- Gives a table-top robot its grip on desks, paper and whiteboards.
- Measured from the wheel's axis and middle plane.
- Rim: 51.6 mm across and 8 wide, with a bead 55.8 across and 3 wide around its middle.
- The axle runs 30 mm above the table.
- Fixed screw heads stand 7.9 mm inboard of the middle plane.
- The lift arms swing above the tyres, with their outer faces 1.8 mm inboard of the middle plane. At full lift they come within 31.5 mm of the wheel's axis.
- Each tyre carries up to 1.6 N and drives with 0.75 N. Turning on the spot scrubs it sideways.
- Pupils fit it by hand, without glue.
- Quantity: 4,000 a year.

It must grip the table and hold itself on the rim, so it is a stretched ring of silicone, compression-moulded.

The bore is 50.4 mm for a 51.6 mm rim. That 0.6 mm on the radius is a stretch of 2.4%. On its way over the 55.8 mm bead the bore stretches by 10.7%, which in silicone is still easy by hand. A groove 3 mm wide takes the bead, with the same stretch, and stops the tyre from walking off when the car scrubs round. Silicone is soft enough to be stripped off the ring that forms this groove, so the mould only parts in the middle plane.

The tread must be 60 mm across when fitted, to match the axle height and stay 1.5 mm clear of the raised arms. It is therefore moulded at 59 mm, and grows by about 1 mm when the rim stretches the tyre. Moulded at 60 mm, it would grow to about 61, which lifts the axle by 0.5 mm and leaves the arms only 1 mm. At 8.2 mm the tyre just covers the rim, and its inboard face stays 3.8 mm from the screw heads. The outer shoulders have 1.4 mm radii. Across the tread run 156 grooves, 0.5 mm wide and 0.3 deep.

CAD program (CadQuery, mm):

```python
"""Tyre."""

import cadquery as cq

AXLE_Z = 30
RIM_OUT = 25.8
BEAD_R, BEAD_WIDE = 27.9, 3  # keeps the tyre on
TYRE_R, TYRE_WIDE, TYRE_SHOULDER = AXLE_Z - 0.5, 8.2, 1.4  # on the rim the tread grows by 0.5, to the axle's height
TYRE_STRETCH = 0.6  # of the bore, on the radius; the whole tyre is drawn as moulded
RIBS, GROOVE_WIDE, GROOVE_DEEP = 156, 0.5, 0.3

section = (
    cq.Sketch()
    .push([((TYRE_R + RIM_OUT - TYRE_STRETCH) / 2, 0)])
    .rect(TYRE_R - RIM_OUT + TYRE_STRETCH, TYRE_WIDE)
    .reset()
    .vertices(">X")
    .fillet(TYRE_SHOULDER)
    .reset()
    .vertices("<X")
    .fillet(0.5)
    .reset()
    .rect(2 * (BEAD_R - TYRE_STRETCH), BEAD_WIDE, mode="s")
)
tyre = cq.Workplane("XZ").placeSketch(section).revolve(360, (0, 0, 0), (0, 1, 0))

grooves = (
    cq.Workplane("XY")
    .polarArray(TYRE_R, 180 / RIBS, 360, RIBS)
    .rect(2 * GROOVE_DEEP, GROOVE_WIDE)
    .extrude(TYRE_WIDE / 2, both=True)
)

result = tyre.cut(grooves)
```
